Two focusing knobs sit on one cross shaft, and each needs a core, so 6,000 are made a year. Take the face toward the instrument as datum. It presses on a disc spring with an 8.2 mm bore, and the core's position on the shaft sets that spring's force, 95 N at 0.15 mm of compression. The shaft is 7.96 mm across up to 9.25 mm from the datum and ends in an M6 x 0.75 thread from 10.75 to 17.25 mm. Around 5.5 mm it has a groove, 7 mm across, for an M3 x 4 locking screw. An ABS knob, 36 mm across and 15.5 mm wide, is moulded round the core from 11 mm outward. Fingers apply about 0.2 N m.

The core has to be adjusted along the shaft and then locked, so it is a nut, a bearing and a clamp in one. It is turned from free-cutting steel 11SMnPb30 and plated.

An 8 mm reamed bore, 10.5 mm deep, centres it on the shaft with 1.25 mm in hand for adjustment. Beyond that, an M6 x 0.75 thread runs to 19 mm. A fifth of a turn moves the core 0.15 mm, the whole compression of the spring.

The exposed part is 14 mm across, which leaves a 3 mm wall for the M3 locking screw at 5.5 mm. The screw bites in the shaft's groove, so its burr can't jam the bore. The ABS is moulded on a plain seat, 11.5 mm across and 13 mm long. The grip of the shrunk plastic under 0.2 N m is to be tested.

The part in FreeCAD (millimetres):

```python
"""Knob hub."""

import FreeCAD as App
import Part
from FreeCAD import Vector

SHAFT_D = 8
TENSION_M = 6
TENSION_PITCH = 0.75
TENSION_DRILL = 5.2
KNOB_HUB_D, KNOB_HUB_L, KNOB_BORE, KNOB_SEAT = 14, 11, 11.5, 13
BORE_DEPTH = 10.5
THREAD_DEPTH = 19
SET_SCREW_M = 3


def section(*rows):
    """A round piece, from rows of (diameter, z)."""
    points = [Vector(d / 2, 0, z) for d, z in rows]
    face = Part.Face(Part.makePolygon(points + points[:1]))
    return face.revolve(Vector(0, 0, 0), Vector(0, 0, 1), 360)


hub = Part.makeCylinder(KNOB_HUB_D / 2, KNOB_HUB_L)
hub = hub.makeChamfer(0.3, [e for e in hub.Edges if e.BoundBox.ZMax < 0.01])
seat = Part.makeCylinder(KNOB_BORE / 2, KNOB_SEAT, Vector(0, 0, KNOB_HUB_L))

# Reamed shaft bore, with its drill point
bore = section(
    (0, -0.5),
    (SHAFT_D, -0.5),
    (SHAFT_D, BORE_DEPTH),
    (0, BORE_DEPTH + 0.3 * (SHAFT_D - 0.2)),
)

# Tension screw thread, with the tap drill running two pitches deeper
drill_depth = THREAD_DEPTH + 2 * TENSION_PITCH
thread = section(
    (0, -0.5),
    (TENSION_M, -0.5),
    (TENSION_M, THREAD_DEPTH),
    (TENSION_DRILL, THREAD_DEPTH),
    (TENSION_DRILL, drill_depth),
    (0, drill_depth + 0.3 * TENSION_DRILL),
)

# Set screw hole, through one wall into the shaft bore
set_screw = Part.makeCylinder(
    SET_SCREW_M / 2, KNOB_HUB_D, Vector(0, 0, KNOB_HUB_L / 2), Vector(1, 0, 0)
)

result = hub.fuse(seat).cut(bore).cut(thread).cut(set_screw).removeSplitter()
Part.show(result)
```
